- Presses the rubber that seals a motor cable where it enters a hollow, fixed shaft.
- Datum: the shaft's end face, z = 0, outward positive.
- Shaft: female thread M16x1.5, usable 21 mm deep.
- It pushes on a washer of 14.2 mm diameter whose outer face must reach z = -18; the rubber is then squeezed from 9.5 to 8 mm.
- A rubber sleeve, 10.8 mm outside, lies round the cable and runs through the part.
- The finished shaft end is threaded through a 20 mm high bracket window with this part in place.
- Fitters may need to tighten it again later.
- Hosed daily. 3,000 a year.

The window decides the head. A hexagon of 18 mm across flats measures 20.8 mm over its corners, so they are turned down to 19.8 mm. That passes, and an ordinary 18 mm spanner still fits.

Free-cutting brass C360 turns quickly, does not seize in a steel thread and is nickel-plated against the wash water.

The shank is 19 mm long. When its tip has pushed the washer to z = -18, the 6 mm head stands 1 mm off the shaft. That gap is the travel left for tightening again when the rubber has settled.

An 11 mm bore clears the rubber sleeve by 0.1 mm all round, and its broken edges spare it. Under the head a 13.8 mm neck, 2.5 mm wide, lets the threading tool run out; 1.4 mm of wall remains there.

CAD program (FreeCAD, mm):

```python
"""Gland nut. Here z = 0 is the underside of the head, 1 mm outside the shaft's end face; outward is positive."""

import math

import FreeCAD as App
import Part
from FreeCAD import Vector

EDGE = 0.3  # broken edges
FLATS = 20
GLAND_D = 16
GLAND_AF = 18
GLAND_HEAD = 6
GLAND_L = 19
GLAND_BORE = 11
GLAND_CORNERS = FLATS - 0.2  # turned down, so that a closed bracket passes
GLAND_NECK_D, GLAND_NECK_L = 13.8, 2.5

Z = Vector(0, 0, 1)

# Hexagon head, with a corner on +x
corner_r = GLAND_AF / 2 / math.cos(math.radians(30))
corners = [
    Vector(corner_r * math.cos(math.radians(60 * k)), corner_r * math.sin(math.radians(60 * k)), 0)
    for k in range(6)
]
hexagon = Part.Face(Part.makePolygon(corners + corners[:1]))
head = hexagon.extrude(Z * GLAND_HEAD)
# The cylinder's seam is turned to a flat, where it is cut away
turned = Part.makeCylinder(GLAND_CORNERS / 2, GLAND_HEAD).rotated(Vector(), Z, 30)
head = head.common(turned)

# Shank, chamfered at its lower end, and the neck under the head
shank = Part.makeCylinder(GLAND_D / 2, GLAND_L - GLAND_NECK_L, Vector(0, 0, -GLAND_L))
shank = shank.makeChamfer(1, [e for e in shank.Edges if e.CenterOfMass.z < -GLAND_L + 0.01])
neck = Part.makeCylinder(GLAND_NECK_D / 2, GLAND_NECK_L, Vector(0, 0, -GLAND_NECK_L))
nut = head.multiFuse([neck, shank]).removeSplitter()

# Bore, with both ends broken
bore = Part.makeCylinder(GLAND_BORE / 2, GLAND_L + GLAND_HEAD + 2, Vector(0, 0, -GLAND_L - 1))
nut = nut.cut(bore)
rims = [
    e for e in nut.Edges
    if isinstance(e.Curve, Part.Circle) and abs(e.Curve.Radius - GLAND_BORE / 2) < 0.01
]
nut = nut.makeChamfer(EDGE, rims)

result = nut
Part.show(result)
```
